- Holds the swivel drive and wiring of a pipe robot dry, and carries the hub that it turns on.
- Datum: the end plate's rear face at the swivel axis; x to the rear, y sideways, z up.
- End plate: 160 wide, flat top at z 39, belly radius 92; a 0.8 mm squeezed gasket; M5 screws at y ±40, z 33 and y ±70, z −51.
- Hub: meets this part at x 108; 47 mm bore, four M6 screws on a 56 mm circle, reaching in to x 100. Its 6005 bearings start at x 111, and this part holds their outer rings from the front.
- Wheel on the axis: 63 mm across, teeth at x 80 to 96, hub to x 111. Pinion: 33 across, at y −20.4, z −40.1.
- Gear motor: 50 mm square, front face at x 67, M4 holes 20 mm each way from the pinion's axis. Its body starts at x 25, and a 36 mm barrel runs sideways from it to y 57, at x 46, z −34.
- Fingers and tools need to reach plugs and glands once it is closed.
- Torque 40 N m peak; pull 1,000 N. Flooded outside. Screws and plugs are set with a thread lock that also seals, the hub with flange sealant.
- 20 yearly.

Motor, gears and hub need fixed distances, so one block milled from 6061-T6 holds them all. At this volume a casting pattern wouldn't pay, as every seat needs machining anyway.

The main cavity ends at 67, where the motor bolts on. Behind it lie two overlapping round pockets, 66 and 36 mm across, with 1.5 mm round each gear. The motor gets three screws, because its fourth corner falls in the wheel's pocket. They can't place it alone, as its 4.5 mm holes let it shift by 0.25 mm. At 40 N m the teeth push with 1,420 N (40 / 0.03 / cos 20°), but three M4 screws at 2.8 kN each hold only some 1,260 N at a friction of 0.15. So the first 4 mm of the pinion's pocket are bored to 36 H7, to centre a pilot on the motor with at most 0.05 mm of play. The motor has no pilot yet, so its designer is asked for one, 36 h7 and 3 mm high; without it, the gear distance isn't fixed. The wheel's pocket breaks into the bore over 78°, on the side that the teeth push away from, and the rest holds the pilot. The screws' friction then has only the pinion's 20 N m to hold, and can hold some 35 (1,260 N at 28 mm).

A 46.9 mm pilot, 3 mm high, centres the hub and holds its bearings' outer rings, and a 38 mm hole lets the wheel's hub through. The M6 threads run right through the 10 mm end wall, so their thread lock has to keep the water out.

The sides are 7 mm thick. Each sloped facet has a 36 mm window for access, with an O-ring groove and four M4 threads for a cover. Threads for drain, vent and earth screws are added. Cavity corners have an 11 mm radius, for a long cutter.

CAD program (FreeCAD, mm):

```python
"""Rear housing. Its origin lies on the swivel axis, 231 mm ahead of the brief's datum: x 231 here is the brief's x 0."""

import math
import FreeCAD as App
import Part
from FreeCAD import Vector

PITCH = {3: 0.5, 4: 0.7, 5: 0.8, 6: 1, 8: 1.25, 12: 1.5, 20: 1.5, 25: 1.5}
CLEARANCE = {3: 3.4, 4: 4.5, 5: 5.5, 6: 6.6, 8: 9}
PILOT_PLAY = 0.1
CUTTER_R = 11  # corners of deep pockets
GASKET_T, GASKET_SQUEEZE = 1, 0.2
GASKET_GAP = GASKET_T - GASKET_SQUEEZE
TRAY_X = 223
HOUSING_Y, HOUSING_R, FACET_FOOT, FACET_L, FACET_TILT = 80, 92, -15, 66, 35
END_PLATE_T = 8
REAR_FACE = 339
LID_X = 265
LID_T = 4
LID_HOLES = (52, 46)
WINDOW_D = 36
COVER_RING = (41, 2)
CAVITY = [(20, 33), (73, -19), (73, -36), (45, -72), (22, -82)]
REAR_CAVITY_END = 298
GEAR_POCKET_END = 329
PILOT_D, PILOT_H, HUB_BOLT_CIRCLE = 47, 3, 56
PLATE_FACE = TRAY_X + END_PLATE_T
HOUSING_MOUTH = PLATE_FACE + GASKET_GAP
SWIVEL_MODULE = 1.5
WHEEL_TEETH = 40
PINION_TEETH = 20
PINION_ANGLE = 27
SWIVEL_BOX_L = 42
SWIVEL_BOX_SCREW = 20
MOTOR_PILOT_D = 36  # H7 over the first 4 mm; the motor's pilot is to be 36 h7, 3 high
SWIVEL_CENTRES = SWIVEL_MODULE * (WHEEL_TEETH + PINION_TEETH) / 2
PINION_Y, PINION_Z = -SWIVEL_CENTRES * math.sin(math.radians(PINION_ANGLE)), -SWIVEL_CENTRES * math.cos(math.radians(PINION_ANGLE))
X = Vector(1, 0, 0)
Y = Vector(0, 1, 0)
BOTH = (-1, 1)


def sin(degrees):
    return math.sin(math.radians(degrees))


def cos(degrees):
    return math.cos(math.radians(degrees))


def mirrored(half):
    """A whole outline from its right half."""
    return half + [(-u, v) for u, v in reversed(half)]


def outline(points, radius):
    """A closed face with all its corners rounded."""
    arcs = []
    for i, p in enumerate(points):
        a = (points[i - 1] - p).normalize()
        b = (points[(i + 1) % len(points)] - p).normalize()
        half_angle = a.getAngle(b) / 2
        setback = radius / math.tan(half_angle)
        middle = p + (a + b).normalize() * (radius / math.sin(half_angle) - radius)
        arcs.append((p + a * setback, middle, p + b * setback))
    edges = []
    for i, (start, middle, end) in enumerate(arcs):
        edges.append(Part.Arc(start, middle, end).toShape())
        edges.append(Part.LineSegment(end, arcs[(i + 1) % len(arcs)][0]).toShape())
    return Part.Face(Part.Wire(edges))


def bore(point, out, d, depth):
    """A hole from point into the work; out points out of the work."""
    return Part.makeCylinder(d / 2, depth, point, out * -1)


def tap(point, out, d, depth):
    """A thread, and its core hole three pitches deeper."""
    return [bore(point, out, d, depth), bore(point, out, d - PITCH[d], depth + 3 * PITCH[d])]


def thread_depth(d, length, grip=0):
    """Depth of thread for a screw; grip is what it passes before its thread."""
    return length - grip + 2 * PITCH[d]


def ring_groove(point, out, ring):
    """Face groove for an O-ring (bore, cord): squeezed by a quarter."""
    inside, cord = ring
    outer = bore(point, out, inside + 2.35 * cord, 0.75 * cord)
    return outer.cut(bore(point, out, inside - 0.35 * cord, 0.75 * cord))


def housing_section(x):
    side_z = -math.sqrt(HOUSING_R**2 - HOUSING_Y**2)
    half = [(HOUSING_Y, side_z), (HOUSING_Y, FACET_FOOT), (HOUSING_Y - FACET_L * sin(FACET_TILT), FACET_FOOT + FACET_L * cos(FACET_TILT))]
    points = [Vector(x, y, z) for y, z in mirrored(half)]
    edges = [Part.LineSegment(a, b).toShape() for a, b in zip(points, points[1:])]
    edges.append(Part.Arc(points[-1], Vector(x, 0, -HOUSING_R), points[0]).toShape())
    return Part.Face(Part.Wire(edges))


def cavity_section(x):
    return outline([Vector(x, y, z) for y, z in mirrored(CAVITY)], CUTTER_R)


def gear_room_section(x):
    """The wheel's and the pinion's circles in one outline."""
    wheel_r = SWIVEL_MODULE * (WHEEL_TEETH / 2 + 2)
    pinion_r = MOTOR_PILOT_D / 2  # the pinion's pocket, whose mouth centres the motor
    centre = Vector(x, 0, 0)
    to_pinion = Vector(0, PINION_Y, PINION_Z).normalize()
    aside = X.cross(to_pinion)
    along = (SWIVEL_CENTRES**2 + wheel_r**2 - pinion_r**2) / (2 * SWIVEL_CENTRES)
    half_chord = math.sqrt(wheel_r**2 - along**2)
    a = centre + to_pinion * along + aside * half_chord
    b = centre + to_pinion * along - aside * half_chord
    wheel = Part.Arc(a, centre - to_pinion * wheel_r, b).toShape()
    pinion = Part.Arc(b, centre + to_pinion * (SWIVEL_CENTRES + pinion_r), a).toShape()
    return Part.Face(Part.Wire([wheel, pinion]))


# The block with its pilot
housing = housing_section(HOUSING_MOUTH).extrude(X * (REAR_FACE - HOUSING_MOUTH))
pilot = Part.makeCylinder((PILOT_D - PILOT_PLAY) / 2, PILOT_H, Vector(REAR_FACE, 0, 0), X)
housing = housing.fuse(pilot).removeSplitter()

# Cavity, windows and outer threads
cuts = [cavity_section(HOUSING_MOUTH).extrude(X * (REAR_CAVITY_END - HOUSING_MOUTH))]
for side in BOTH:
    out = Vector(0, side * cos(FACET_TILT), sin(FACET_TILT))
    up = Vector(0, -side * sin(FACET_TILT), cos(FACET_TILT))
    lid = Vector(LID_X, side * HOUSING_Y, FACET_FOOT) + up * (FACET_L / 2)
    cuts.append(bore(lid, out, WINDOW_D, 22))
    cuts.append(ring_groove(lid, out, COVER_RING))
    for a in BOTH:
        for b in BOTH:
            place = lid + X * (a * LID_HOLES[0] / 2) + up * (b * LID_HOLES[1] / 2)
            cuts += tap(place, out, 4, thread_depth(4, 8, LID_T))
for y, z in mirrored([(40, 33), (70, -51)]):
    cuts += tap(Vector(HOUSING_MOUTH, y, z), X * -1, 5, thread_depth(5, 16, HOUSING_MOUTH - TRAY_X))
for side in BOTH:  # drain plugs
    cuts += tap(Vector(278, side * HOUSING_Y, -38), Y * side, 6, 14)

# Gear room and hub
cuts.append(gear_room_section(REAR_CAVITY_END).extrude(X * (GEAR_POCKET_END - REAR_CAVITY_END)))
cuts.append(bore(Vector(REAR_FACE + PILOT_H, 0, 0), X, 38, REAR_FACE + PILOT_H - GEAR_POCKET_END))
for a in range(45, 360, 90):
    place = Vector(REAR_FACE, HUB_BOLT_CIRCLE / 2 * cos(a), HUB_BOLT_CIRCLE / 2 * sin(a))
    cuts += tap(place, X, 6, REAR_FACE - GEAR_POCKET_END)

# Swivel motor screws
for a, b in ((-1, -1), (1, -1), (-1, 1)):
    place = Vector(REAR_CAVITY_END, PINION_Y + a * SWIVEL_BOX_SCREW, PINION_Z + b * SWIVEL_BOX_SCREW)
    cuts += tap(place, X * -1, 4, thread_depth(4, 50, SWIVEL_BOX_L))

# Earth screw, countersunk
earth = Vector(237, -HOUSING_Y, -41)
cuts.append(Part.makeCone(1.12 * 3, CLEARANCE[3] / 2, 1.12 * 3 - CLEARANCE[3] / 2, earth, Y))
cuts += tap(earth, Y * -1, 3, thread_depth(3, 6))

# Vent plug, its core hole open to the cavity
vent = Vector(REAR_FACE, -65, -24)
cuts.append(bore(vent, X, 5, thread_depth(5, 8)))
cuts.append(bore(vent, X, 4.2, REAR_FACE - REAR_CAVITY_END))

for tool in cuts:
    housing = housing.cut(tool)

result = housing.removeSplitter()
Part.show(result)
```
